An electric screwdriver with a round plastic case, 32 mm in diameter and 0.5 kg, has to be held upright in a moving head without turning under 1 N m or slipping under 30 N of thrust, and must come out from the front for exchange. The rear half of the grip exists: it is 68 mm wide and 28 mm high, its face lies 0.5 mm behind the driver's axis, and it has M5 threads 24 mm to each side of the axis at mid-height. This part is the front half, 200 a year.

1 N m on a 16 mm radius is 63 N, and with the 30 N thrust about 70 N has to be held by friction. At a coefficient of 0.2 that takes 350 N of pressure, which two M5 screws give with light tightening. A plastic case would not like more.

I mill the cap from 6061 plate as a block 68 mm wide and 28 mm high, to match the rear half. It has a half bore of 32 mm. Its face stops 0.5 mm short of the axis, so 1 mm stays open between the halves and the screws always squeeze the case.

The front is 25 mm from the axis. That leaves 9 mm of wall at the middle, threaded M4 for a set screw that stops the case from creeping. The M5 heads sit in 6 mm counterbores, below the front face. The outer upright edges are rounded 2 mm for the hands that change drivers. The cap is tumbled and anodised gold.

The part in CadQuery (millimetres):

```python
"""Driver cap."""

import cadquery as cq

CLEARANCE = {5: 5.5}  # ISO 273 medium
COUNTERBORE = {5: 9.5}


def both(half):
    return (-half, half)


HOLDER_W, HOLDER_H, CAP_D, GRIP_D, SLIT = 68, 28, 25, 32, 1

CAP_SCREW_D, CAP_SCREW_GRIP = 5, 19.5
CAP_SCREWS = [(x, 0) for x in both(24)]
CAP_SET_SCREW_D = 4  # bears on the plastic case: secured with cyanoacrylate

front = cq.Workplane("XZ", origin=(0, -CAP_D, 0))

cap = (
    cq.Workplane("XY", origin=(0, -CAP_D, 0))
    .box(HOLDER_W, CAP_D - SLIT / 2, HOLDER_H, centered=(True, False, True))
    .edges("|Z and <Y")
    .fillet(2)
    .faces(">Z")
    .workplane(origin=(0, 0, 0))
    .hole(GRIP_D)
    .copyWorkplane(front)
    .pushPoints(CAP_SCREWS)
    .cboreHole(CLEARANCE[CAP_SCREW_D], COUNTERBORE[CAP_SCREW_D], CAP_D + SLIT / 2 - CAP_SCREW_GRIP)
    .copyWorkplane(front)
    .pushPoints([(0, 0)])
    .hole(CAP_SET_SCREW_D, CAP_D / 2)
)

result = cap
```
